- Holds the nosed end of a class CC fuse and connects it to a wire screw. Datum: fuse's middle, at the floor; axis 11.5 mm up.
- Cap: 10.3 mm in diameter from x = 9.5 to 15.9 mm, then a 6.35 mm nose.
- A moulded gauge stands on this part's foot from x = 14.6 to 22.8 mm. Its slot is 12.8 mm wide up to x = 16.5 mm, then 7.2 mm. Nothing may touch the slot as the cap goes in.
- One 2.9 mm screw at x = 15.2 mm holds both.
- Terminal seat: 8 mm up, starting at x = 25.4 mm, where its upper edge has a 1.85 mm x 45° chamfer, with an M5 screw at x = 31.8 mm, 2.8 N m.
- Current below 1 A; fuse pulled with 30 N at this end.
- 40,000 a year, two a transformer.

The gauge's slot decides the shape. The leaves end at x = 16 mm, 0.5 mm short of its shoulder, and are 4 mm wide where they grip the full-diameter part of the cap. Their lips are only 0.8 mm long, so they stay about 0.3 mm inside the slot when the cap spreads them.

The neck between the leaves is 9.2 mm against a 10.3 mm cap, which holds the fuse down. Phosphor bronze of 0.61 mm gives the spring, with inside bend radii of 1.25 mm in the leaves, and tin keeps the contact clean.

The gauge already limits the fuse endwise, so the tail needs no stop. It runs flat under the gauge, rises at x = 24.7 mm between gauge and seat, and lies on the seat with a 5.8 mm hole for the wire screw.

The model, in CadQuery:

```python
"""Rejection clip."""

from math import copysign, cos, radians, sin
import cadquery as cq

BAY = 19.05
WALL_H = 19.6
STAND_H = 8
FIX_X = 15.2
FIX_HOLE = 3.1
CLAMP_X = 31.8
PRESSER_W = 12.4
FUSE_D = 10.3
FUSE_Z = 11.5
CLIP_T, CLIP_R, CLIP_FLAT, HUG, FLARE, LIP = 0.61, 1.25, 0.65, 18, 22, 1.4
SHORT_LIP = 0.8  # spreads clear of the gauge's slot as the cap passes
CLIP_FROM, STEP_FROM, STEP_TO = 9.5, 4.5, 7.5  # between these heights a leaf goes from its root's width to its lip's
NARROW_LEAF = (16, 12, 16)
FOLD_R = 1.85
RISER_X, TAIL_END, TAIL_R, TAIL_HOLE = 24.7, 36, 1, 5.8
MID_R, FOLD, SEAT_R = CLIP_R + CLIP_T / 2, FOLD_R + CLIP_T / 2, (FUSE_D + CLIP_T) / 2
SPINE = (SEAT_R + MID_R) * cos(radians(HUG)) - CLIP_FLAT * sin(radians(HUG)) - 2 * MID_R
KNEE_Z = FUSE_Z - (SEAT_R + MID_R) * sin(radians(HUG)) - CLIP_FLAT * cos(radians(HUG))
LEAF_RUNS = [(SPINE, 90, CLIP_R), (KNEE_Z - CLIP_T - CLIP_R, -HUG, CLIP_R), (CLIP_FLAT, 2 * HUG, FUSE_D / 2),
             (CLIP_FLAT, -HUG - FLARE, CLIP_R), (LIP, 0, 0)]
SHORT_LEAF_RUNS = LEAF_RUNS[:-1] + [(SHORT_LIP, 0, 0)]
RISER_RUNS = [(RISER_X - FOLD - CLIP_FROM, 90, FOLD_R), (STAND_H - 2 * FOLD, -90, FOLD_R), (TAIL_END - RISER_X - FOLD, 0, 0)]


def strip(plane, start, heading, runs, thickness):
    """The section of a bent strip, about its middle line."""
    x, y = start
    a = radians(heading)
    stations = [(x, y, a)]
    for flat, angle, radius in runs:
        x, y = x + flat * cos(a), y + flat * sin(a)
        stations.append((x, y, a))
        if angle:
            r = copysign(radius + thickness / 2, angle)
            for b in (a + radians(angle) / 2, a + radians(angle)):
                stations.append((x + r * (sin(b) - sin(a)), y - r * (cos(b) - cos(a)), b))
            x, y, a = stations[-1]

    # out along one side of the strip, back along the other
    h = thickness / 2
    right = [(px + h * sin(b), py - h * cos(b)) for px, py, b in stations]
    left = [(px - h * sin(b), py + h * cos(b)) for px, py, b in reversed(stations)]
    section = cq.Workplane(plane).moveTo(*left[-1])
    for side in (right, left):
        section = section.lineTo(*side[0]).lineTo(*side[1])
        for middle, end, flat_end in zip(side[2::3], side[3::3], side[4::3]):
            section = section.threePointArc(middle, end).lineTo(*flat_end)
    return section.close()


leaf = NARROW_LEAF
leaf_runs = SHORT_LEAF_RUNS
tail_runs = RISER_RUNS

root_to, lip_from, lip_to = leaf
leaf_outline = (
    cq.Workplane("XZ")
    .polyline([(CLIP_FROM, 0), (root_to, 0), (root_to, STEP_FROM), (lip_to, STEP_TO), (lip_to, WALL_H),
               (lip_from, WALL_H), (lip_from, STEP_TO), (CLIP_FROM, STEP_FROM)])
    .close()
    .extrude(BAY, both=True)
)
clip = (
    strip("YZ", (0, CLIP_T / 2), 0, leaf_runs, CLIP_T)
    .extrude(RISER_X)
    .intersect(leaf_outline)
    .mirror("XZ", union=True)
)

tail = strip("XZ", (CLIP_FROM, CLIP_T / 2), 0, tail_runs, CLIP_T).extrude(SPINE, both=True)
presser = (
    cq.Workplane("XY", origin=(CLAMP_X, 0, STAND_H))
    .rect(2 * (TAIL_END - CLAMP_X), PRESSER_W)
    .extrude(CLIP_T)
    .edges("|Z")
    .fillet(TAIL_R)
)
clip = clip.union(tail).union(presser)

fix_hole = cq.Workplane("XY", origin=(FIX_X, 0, 0)).circle(FIX_HOLE / 2).extrude(CLIP_T)
tail_hole = cq.Workplane("XY", origin=(CLAMP_X, 0, STAND_H)).circle(TAIL_HOLE / 2).extrude(CLIP_T)

result = clip.cut(fix_hole).cut(tail_hole)
```
